A hand-set valve admits moist room air to a running vacuum pump, and its moving stem must go from shut to fully open in six turns, keep any setting despite vibration and bear a hand's 3 N m at both ends of its travel. Below the aluminium block's top face the hole is 14 mm wide to a depth of 14 mm, with a 1.5 mm lead-in, then threaded M12 × 1 to 31 mm, then 11 mm wide to a floor at 38 mm, where a 7.5 × 2 mm O-ring surrounds the 6.8 mm air outlet; air enters from the side through a 4 mm hole at 33 mm. On the face lies a 2 mm steel cover with a 9 mm hole, held down by two M4 screws, 13 mm to either side of the hole's centre, and above it a moulded knob is pressed on, its 7.9 mm blind bore gripping from 11.5 to 19 mm above the face; yearly quantity 2,400.

Every working surface is round, so I turn the stem from stainless 303, which cuts well and resists moist air. Tip, thread and seal groove come from one chucking, then the knurled end for the knob.

A collar 13.8 mm in diameter makes both stops. Shut, it lands on the step at 14 mm. The shoulder below then stands 1.6 mm above the floor and squeezes the 2 mm seat ring by 20%, however hard the knob is turned. The collar's top lies 6 mm below the cover, so it meets the cover after six turns. About 8 mm of thread is still engaged there.

A groove in the collar, 10.6 mm at its floor, takes a 10.5 × 2 mm O-ring. Squeezed by 15%, it holds the setting by friction. Fully open, the groove is still 2.65 mm down, below the lead-in.

The 8 mm shank passes the cover and carries the hand's torque: 16 × 3,000 / (π × 8³) ≈ 30 MPa, far below yield.

The model, in FreeCAD:

```python
"""Ballast stem."""

import FreeCAD as App
import Part
from FreeCAD import Vector

GLAND_DEPTH = 1.6
STEM_SEAT = 38
STEM_STOP = 14
STEM_LIFT = 6


def half_section(profile):
    """The half section of a round piece, from its (radius, height) corners."""
    points = [Vector(r, 0, z) for r, z in profile]
    return Part.Face(Part.makePolygon(points + points[:1]))


STEM_TOP = 19
STEM_GROOVE = (-11.3, -8.65, 5.3)
STEM_THREAD = (-29, -16.65)
STEM = [(2.5, -STEM_SEAT - 1), (3, -STEM_SEAT - 0.5), (3, GLAND_DEPTH - STEM_SEAT), (5.2, GLAND_DEPTH - STEM_SEAT), (5.2, STEM_THREAD[0]), (6, STEM_THREAD[0] + 0.8), (6, STEM_THREAD[1]), (5.2, STEM_THREAD[1]), (5.2, -STEM_STOP),
        (6.9, -STEM_STOP), (6.9, STEM_GROOVE[0]), (STEM_GROOVE[2], STEM_GROOVE[0]), (STEM_GROOVE[2], STEM_GROOVE[1]), (6.9, STEM_GROOVE[1]), (6.9, -STEM_LIFT), (4, -STEM_LIFT), (4, STEM_TOP - 0.8), (3.5, STEM_TOP)]

section = half_section([(0, STEM[0][1]), *STEM, (0, STEM_TOP)])
result = section.revolve(Vector(0, 0, 0), Vector(0, 0, 1), 360)
Part.show(result)
```
